- Carries two flat air nozzles that keep weld spatter off a laser lens.
- Datum: the laser's axis at the underside of the scan block.
- Block: its left face is 55 mm from the axis and runs from 49 mm to the front to 73 mm to the rear, with M4 threads 12 mm deep at 20 mm up, 15 mm to the front and 42 mm to the rear.
- The nozzles hang on two posts with M4 studs 8 mm long, 80 mm left of the axis, 34 mm to the front and 62 mm to the rear. The posts' shoulders must sit 15 mm above the datum.
- A sheet cover begins 27 mm above the datum.
- Hanging mass about 0.2 kg; the head accelerates at up to about 13 m/s².
- Coolant-free, warm, some spatter. 60 a year.

Load is next to nothing here (0.2 kg at 13 m/s² is 2.6 N), so screws and room give the shape: a plain bar of 35 x 116 x 10 mm.

Its underside lies at 15 mm, where the posts need their shoulders. With 10 mm of height the top is at 25 mm, 2 mm below the cover. The posts' 8 mm studs fit in M4 threads cut right through.

The bar reaches 35 mm out from the block, 10 mm past the posts' line. Two 4.5 mm holes run through this whole width, and M4 x 45 screws go 10 mm into the block. The bar lies flat against the block along its full 116 mm, so it cannot turn. The cross holes stay more than 14 mm clear of the post threads.

6061 flat bar is milled and drilled; a bent bracket would be cheaper in metal but would have only thin sheet for the studs.

CAD program (build123d, mm):

```python
"""Knife arm."""

import math
from collections import namedtuple
from build123d import *

UP = (0, 0, 1)
RIGHT = (1, 0, 0)
REAR = (0, 1, 0)
CUT = Mode.SUBTRACT
Metric = namedtuple("Metric", "pitch core clear head counterbore key")
METRIC = {3: Metric(0.5, 2.5, 3.4, 5.5, 6.5, 2.5), 4: Metric(0.7, 3.3, 4.5, 7, 8, 3), 5: Metric(0.8, 4.2, 5.5, 8.5, 10, 4),
          6: Metric(1, 5, 6.6, 10, 11, 5), 8: Metric(1.25, 6.8, 9, 13, 15, 6), 16: Metric(2, 14, 18, 24, 26, 14)}
SCAN_X = (-55, 50)
KNIFE_X = -80
KNIFE_POSTS = (-34, 62)
KNIFE_ARM_Z = (15, 25)
KNIFE_SCREWS = (-15, 42)


def at(point=(0, 0, 0), way=UP, along=None):
    """A place whose z points along way."""
    return Location(Plane(origin=point, x_dir=along or (REAR if abs(way[0]) > 0.9 else RIGHT), z_dir=way))


def on_x(x, points, way=RIGHT):
    return [at((x, y, z), way) for y, z in points]


def on_z(z, points, way=UP):
    return [at((x, y, z), way) for x, y in points]


def sunk(places, depth):
    return [place * Pos(0, 0, -depth) for place in places]


def barrel(d, zs, places=(Location(),), mode=Mode.ADD):
    with Locations(*sunk(places, -sum(zs) / 2)):
        Cylinder(d / 2, abs(zs[1] - zs[0]), mode=mode)


def prism(face, plane, between, mode=Mode.ADD):
    """Extrudes a sketch on a plane from one offset to another."""
    extrude(plane.offset(between[0]) * face, amount=between[1] - between[0], dir=plane.z_dir, mode=mode)


def drill(places, d, depth):
    barrel(d, (-depth, 0), places, CUT)


def tap(places, m, depth, blind=True):
    drill(places, m, depth)
    if blind:
        drill(places, METRIC[m].core, depth + 3 * METRIC[m].pitch)


def clear(places, m, depth):
    drill(places, METRIC[m].clear, depth)


def outline(corners):
    """A sketch through corners (u, v), or (u, v, radius) where they are round."""
    points, edges, ends = [Vector(*c[:2]) for c in corners], [], []
    for k, (corner, p) in enumerate(zip(corners, points)):
        radius = corner[2] if len(corner) > 2 else 0
        a, b = (points[k - 1] - p).normalized(), (points[(k + 1) % len(points)] - p).normalized()
        half = math.radians(a.get_angle(b)) / 2
        ends.append((p + a * radius / math.tan(half), p + b * radius / math.tan(half)))
        if radius:
            edges.append(Edge.make_three_point_arc(ends[-1][0], p + (a + b).normalized() * (radius / math.sin(half) - radius), ends[-1][1]))
    edges += [Edge.make_line(ends[k - 1][1], ends[k][0]) for k in range(len(ends)) if (ends[k - 1][1] - ends[k][0]).length > 1e-6]
    face = Face(Wire.combine(edges)[0])
    return face if face.normal_at().Z > 0 else -face


def panel(us, vs, radius=0):
    return outline([(us[0], vs[0], radius), (us[1], vs[0], radius), (us[1], vs[1], radius), (us[0], vs[1], radius)])


KNIFE_ARM_SCREWS = [(y, sum(KNIFE_ARM_Z) / 2) for y in KNIFE_SCREWS]

with BuildPart() as arm:
    prism(panel((KNIFE_X - 10, SCAN_X[0]), (KNIFE_POSTS[0] - 10, KNIFE_POSTS[1] + 10), 1), Plane.XY, KNIFE_ARM_Z)
    clear(on_x(SCAN_X[0], KNIFE_ARM_SCREWS), 4, SCAN_X[0] - KNIFE_X + 10)
    tap(on_z(KNIFE_ARM_Z[1], [(KNIFE_X, y) for y in KNIFE_POSTS]), 4, KNIFE_ARM_Z[1] - KNIFE_ARM_Z[0], blind=False)

result = arm.part
```
